Four corner legs carry a TV cabinet, and this is one of them. Heights are from the floor.

A foot plate, 8 mm thick, closes the bottom; its upper face is at 17 mm. An M8 levelling stud passes up through it by another 12 mm. A 2 mm cap closes the top, and finishes at 310 mm. Between 140 and 160 mm, a 20 mm square rail butts against the leg from the cabinet's other corner on that end. On the face toward the case, a 15 mm square steel lug is welded on from 142 to 157 mm, and carries a long rail.

The case end stands 3 mm from the leg, and the leg may take up to 30 mm beyond that. It bears up to 600 N downwards, and a 200 N sideways shove at the floor with the foot run out by 10 mm. It is in full view. 3,200 a year.

The levelling stud needs a hollow to rise into, and the rail and lug need flat faces to weld to. Square steel tube gives both. At 20 x 20 mm it matches the rail that butts on it, and the flat between its rounded corners is 15 mm wide, just enough for the lug.

With a 2 mm wall the section modulus is about 740 mm³. The shove bends the leg most at the rail, about 150 mm above the lowered foot: 200 × 150 / 740 = 40.5 MPa, far below the 235 MPa yield of mild steel. The 600 N downwards adds only about 4 MPa.

The length follows from the plates, 308 − 17 = 291 mm. Both ends are sawn square, so cap and foot plate sit tight for welding. The leg has no holes of its own. It is powder coated together with its welded frame, after the welds are ground.

The model, in CadQuery:

```python
"""Leg, lying along x about its middle, which stands 162.5 mm above the floor. Either end may be up."""

import cadquery as cq

TUBE = 20
LEG_TOP = 310
WALL, TUBE_R, CAP_T, FOOT_PLATE_T = 2, 2.5, 2, 8
FOOT_H = 9
LEG_Z = FOOT_H + FOOT_PLATE_T
LEG_L = LEG_TOP - CAP_T - LEG_Z
length = LEG_L

bore = (
    cq.Workplane("XY")
    .box(length, TUBE - 2 * WALL, TUBE - 2 * WALL)
    .edges("|X")
    .fillet(TUBE_R - WALL)
)

stock = (
    cq.Workplane("XY")
    .box(length, TUBE, TUBE)
    .edges("|X")
    .fillet(TUBE_R)
    .cut(bore)
)

result = stock
```
